A central gear in a walking toy turns this crank 1 to 1 at 50 rpm, and the crank moves one leg's link on a circle of 3 mm radius. With heights from the floor, it runs on an ABS stub of 6.6 mm that hangs from a deck at 47 mm down to 42.8 mm; the driving gear, 23 teeth of module 0.6, is 13.95 mm away with its teeth above 44.05 mm, and a neighbour 12.15 mm away has teeth of 6.6 mm radius from 41.2 to 43.6 mm and a hub of 4.4 mm radius above them. The link's eye, bored 3.8 mm, lies from 37.7 to 41.0 mm over a cover at 37.4 mm and presses with up to 27 N, a clutch limits the torque to about 65 mN m, and 200,000 are needed a year.

Gear, bearing and pin go into one acetal moulding, which runs on the ABS stub with 0.15 mm of play.

The piece is a cup, open upward. It hangs over the stub, and its 1.4 mm floor carries the pin below. Its 23 teeth are 2.4 mm wide and sit at the top, from 44.5 to 46.9 mm, clear of the neighbour's teeth. Under them the body shrinks to 10.6 mm across, which passes those teeth with 12.15 - 6.6 - 5.3 = 0.25 mm.

The clutch's 65 mN m at 6.9 mm pitch radius is 9.4 N on a tooth, about 20 MPa.

The pin is 3.6 mm thick with a small flare at its root. The link's 27 N acts 1.85 mm below the floor, so the pin sees 50 N mm, or 11 MPa. It ends at 37.6 mm, just above the cover.

The model, in CadQuery:

```python
"""Left crank. z points up from the cup's underside, which lies 41.2 mm above the floor that the toy stands on."""

import math
import cadquery as cq

FINE_DRAFT = 0.6
LEAD_IN = 0.3
LEG_MODULE = 0.6
UPPER_TEETH = 23
LEG_FACE = 2.4
SIDE_THROW = 3
LEG_PIN_D = 3.6
LEG_DISC_D = 10.6
PAD_Z = 47
STUB_D = 6.6
STUB_L = 4.2
LEG_GEAR_Z, LEG_GEAR_H = 41.2, 5.7
COVER_TOP = 37.4


def sin(degrees):
    return math.sin(math.radians(degrees))


def cos(degrees):
    return math.cos(math.radians(degrees))


def tan(degrees):
    return math.tan(math.radians(degrees))


def polar(r, angle):
    return r * cos(angle), r * sin(angle)


def turned(*points):
    """The solid that an outline of (radius, z) sweeps about z."""
    return cq.Workplane("XZ").polyline(points).close().revolve(360, (0, 0), (0, 1))


def led_in_bore(d, length):
    """A bore from z = 0 up, with a lead-in at its top."""
    return turned((0, 0), (d / 2, 0), (d / 2, length - LEAD_IN), (d / 2 + LEAD_IN, length), (0, length))


def gear_outline(teeth, module):
    """Involute teeth of 20 degrees, the first along x. With no shift, as here, the tips stand one module beyond the pitch circle."""
    pitch = module * teeth / 2
    base, root, tip = pitch * cos(20), pitch - module * 1.25, pitch + module

    def involute(r):
        angle = math.acos(min(base / r, 1))
        return math.degrees(math.tan(angle) - angle)

    def half(r):
        return math.degrees(math.pi / 2 / teeth - 0.01 / pitch) + involute(pitch) - involute(r)

    radii = [root + (tip - root) * k / 4 for k in range(5)]
    outline = cq.Workplane("XY").moveTo(*polar(root, -half(root)))
    for k in range(teeth):
        turn = 360 * k / teeth
        rising = [polar(r, turn - half(r)) for r in radii]
        falling = [polar(r, turn + half(r)) for r in reversed(radii)]
        outline = (
            outline.spline(rising[1:], includeCurrent=True)
            .lineTo(*falling[0])
            .spline(falling[1:], includeCurrent=True)
            .lineTo(*polar(root, turn + 360 / teeth - half(root)))
        )
    return outline.close()


throw = SIDE_THROW

floor = PAD_Z - STUB_L - 0.2 - LEG_GEAR_Z
disc_h = LEG_GEAR_H - LEG_FACE
gear = gear_outline(UPPER_TEETH, LEG_MODULE).extrude(LEG_FACE).translate((0, 0, disc_h))
disc = turned((0, 0), (LEG_DISC_D / 2 - disc_h * tan(FINE_DRAFT), 0), (LEG_DISC_D / 2, disc_h), (0, disc_h))
bore = led_in_bore(STUB_D + 0.15, LEG_GEAR_H - floor).translate((0, 0, floor))

r, end = LEG_PIN_D / 2, COVER_TOP + 0.2 - LEG_GEAR_Z
crank_pin = turned(
    (0, 0), (r + 0.2, 0), (r, -0.2), (r - 0.03, end + LEAD_IN), (r - 0.03 - LEAD_IN, end), (0, end)
).translate((throw, 0, 0))

result = gear.union(disc).cut(bore).union(crank_pin)
```
